- A hand lever that tips a drum trolley, then serves as its towing handle and slides away for parking.
- Datum: the mouth of its guide, a fixed tube of 26 mm bore.
- Working position: about 150 mm inside the guide, with the hand centred 683 mm outside on a grip 135 mm long.
- Parked position: 370 mm further in. There the 3 mm head of a plug in the lever's inner end meets a stop at the guide's far end, 525 mm from the mouth.
- An M6 screw locks it in both positions. It crosses horizontally, 55 mm inside the mouth.
- Pull down: 650 N at the hand. A fixed cross member 163 mm outside the mouth, 4.4 mm below the lever, props it as it bends.
- Lift up: 584 N at the hand, with no prop.
- Towing: 200 N endwise.
- It must come right out by hand. 3,000 a year.

Bending decides the section. Pulled down and propped, the lever sees 650 N × 520 mm = 338 N m. Lifted, with no prop, it sees 584 N × 683 mm = 399 N m at the mouth.

S355 tube, 25 x 4, takes these at 280 and 331 MPa against 355. The lift leaves only 7%, so it should be tested. A 2 mm wall would yield in both cases.

The tube slides in the 26 mm bore with 1 mm of play before coating. It is 900 mm long: 152 mm in the guide and 748 mm outside. It stays plain and straight, so it can be drawn right out.

Two 7 mm cross holes, 433 and 803 mm from the hand's end, are 370 mm apart and meet the M6 screw in the two positions. They run horizontally, through the sides, where up-and-down bending stresses the tube least. The towing pull bears on the screw's shank.

The model, in FreeCAD:

```python
"""Lever. Z runs along it from the hand's end, which is 748 mm outside the guide's mouth at working length; X is horizontal.

SLEEVE_Y (the guide's mouth), CLAMP_Y and LEVER_Y are counted from the cross member's axis, positive towards the guide.
"""

import FreeCAD as App
import Part
from FreeCAD import Vector

SLEEVE_L = 525
SLEEVE_Y = 163
CLAMP_AT = 55  # from the sleeve's mouth
LEVER_D, LEVER_Y = 25, -585
LEVER_WALL, LEVER_L = 4, 900
LEVER_HOLE = 7  # the wing screw passes through one hole at working length, and through another when stowed
PLUG_HEAD = 3
CLAMP_Y = SLEEVE_Y + CLAMP_AT
STROKE_OUT = LEVER_Y + LEVER_L + PLUG_HEAD - SLEEVE_Y  # the overlap at working length
STROKE_IN = SLEEVE_L - STROKE_OUT  # stowed, the grip is still a hand's width outside the cross tube
LEVER_HOLES_AT = (CLAMP_Y - LEVER_Y, CLAMP_Y - LEVER_Y - STROKE_IN)

holes = [
    Part.makeCylinder(LEVER_HOLE / 2, 2 * LEVER_D, Vector(-LEVER_D, 0, at), Vector(1, 0, 0))
    for at in LEVER_HOLES_AT
]

lever = Part.makeCylinder(LEVER_D / 2, LEVER_L)
lever = lever.cut(Part.makeCylinder(LEVER_D / 2 - LEVER_WALL, LEVER_L))
for hole in holes:
    lever = lever.cut(hole)

result = lever
Part.show(result)
```
